A target that tells an inductive switch that a machine axis is near its end.

- Mounts on an aluminium profile's face, over a 10 mm slot that takes M6 slot nuts 20 mm long.
- The switch passes along the slot's centre line with its face 8 mm from the profile. Its range is 4 mm on steel.
- Speed: up to 500 mm/s.
- The switch must trip at least 35 mm before the end of travel and stay tripped up to the end.
- Nothing may stand more than 7 mm off the profile.
- Steel dust, no load.
- 120 are needed a year.

An inductive switch sees mild steel at its full range, so the cam is a piece of flat steel bar, sawn and zinc-plated against rust.

Its 6 mm thickness leaves a 2 mm gap to the switch, half the range, while the bare profile stays 8 mm away and out of range. The 50 mm length covers the 35 mm of warning and leaves 15 mm for setting the cam so that the switch is still over it at the stop. The bar is 20 mm wide.

Two M6 screws keep it in line with the slot. They are 28 mm apart, which leaves 8 mm between the 20 mm slot nuts. The heads are countersunk, since a raised head would strike the switch. The countersink is about 3.4 mm deep, so 2.6 mm of metal remains beneath it.

The part in OpenSCAD (millimetres):

```openscad
// Switch cam.

$fn = 96;

CAM = [50, 20, 6];
CAM_SCREWS = 28;
SCREW = 6;
CLEARANCE = 6.6;
HEAD = 2.24 * SCREW;
eps = 0.01;

// Through hole with a 90 degree countersink, down from z = 0.
module countersunk(d, depth, head) {
    rotate_extrude()
        polygon([
            [0, -depth - eps],
            [d / 2, -depth - eps],
            [d / 2, -(head - d) / 2],
            [head / 2 + eps, eps],
            [0, eps]
        ]);
}

difference() {
    translate([-CAM[0] / 2, -CAM[1] / 2, 0])
        cube(CAM);
    for (x = [-CAM_SCREWS / 2, CAM_SCREWS / 2])
        translate([x, 0, CAM[2]])
            countersunk(CLEARANCE, CAM[2], HEAD);
}
```
